A lifting axis needs an adapter between its motor and the block on top of its column. The datum is the block's top face, on the motor's axis. The block is 46 mm square and 17 mm high with a 30 mm bore; an M4 set screw enters that bore from the front, 5 mm below the datum. The motor is a 42 mm stepper with a 22 mm pilot 2 mm high and four M3 threads, 4.5 mm deep, on a 31 mm square. Its 8 mm lead screw hangs down through the bore. The rubber ring that stops the piston must be backed 10 mm below the datum. The motor pushes and pulls with up to 150 N and must come off with its screw for service. 120 a year.

The motor has to be centred on the column and held by one screw that is reached from outside. The flange does both with a spigot, milled in one piece with its plate from 6061-T6 so that motor and column share one axis.

The spigot is 29.95 mm in diameter, 0.05 mm less than the block's bore, and 10 mm long, so its end backs the stop ring. The set screw enters a seat in its side, 4.5 mm wide and 1.5 mm deep. At full thrust the 4 mm screw bears on it with 150 / (4 × 1.5) = 25 MPa.

The plate is 46 mm square and 7 mm thick. Its screw heads are sunk 3 mm from below, flush with the block; M3 × 8 screws then reach 4 mm into the motor. A 22.25 mm bore takes the pilot and passes the lead screw.

The model, in CadQuery:

```python
"""Z flange."""

import cadquery as cq

CLEAR = {3: 3.4, 4: 4.5, 5: 5.5, 6: 6.6}  # ISO 273 clearance holes
SINK = {3: 6, 4: 7.5, 5: 9.5, 6: 11}  # counterbores for ISO 4762 heads
LEAD_IN = 0.4
NEMA17 = dict(side=42.3, length=48, holes=31, pilot=22, shaft=5, stub=20, tapped=True)
Z_BORE = 30
Z_BLOCK_SIDE, Z_BLOCK_H, Z_FLANGE_T, Z_LOCK = 46, 17, 7, 12
Z_SPIGOT = 10
Z_FLANGE_SINK = 3
Z_SPIGOT_D, SET_SEAT_W, SET_SEAT_DEEP = Z_BORE - 0.05, 4.5, 1.5  # the set screw reaches into a seat in the spigot's side

flange = (
    cq.Workplane("XY")
    .box(Z_BLOCK_SIDE, Z_BLOCK_SIDE, Z_FLANGE_T, centered=(True, True, False))
    .edges("|Z")
    .fillet(2)
    .faces("<Z")
    .workplane(origin=(0, 0, 0))
    .rarray(NEMA17["holes"], NEMA17["holes"], 2, 2)
    .cboreHole(CLEAR[3], SINK[3], Z_FLANGE_SINK)
    .faces("<Z")
    .workplane(origin=(0, 0, 0))
    .circle(Z_SPIGOT_D / 2)
    .extrude(Z_SPIGOT)
)

set_seat = (
    cq.Workplane("XZ", origin=(0, -Z_SPIGOT_D / 2, Z_LOCK - Z_BLOCK_H))
    .circle(SET_SEAT_W / 2)
    .extrude(-SET_SEAT_DEEP)
)
flange = flange.cut(set_seat)

# the NEMA 17 pilot
flange = (
    flange.faces(">Z")
    .workplane(origin=(0, 0, 0))
    .hole(NEMA17["pilot"] + 0.25)
    .faces(">Z")
    .edges("%CIRCLE")
    .edges(cq.selectors.RadiusNthSelector(-1))
    .chamfer(LEAD_IN)
)

result = flange
```
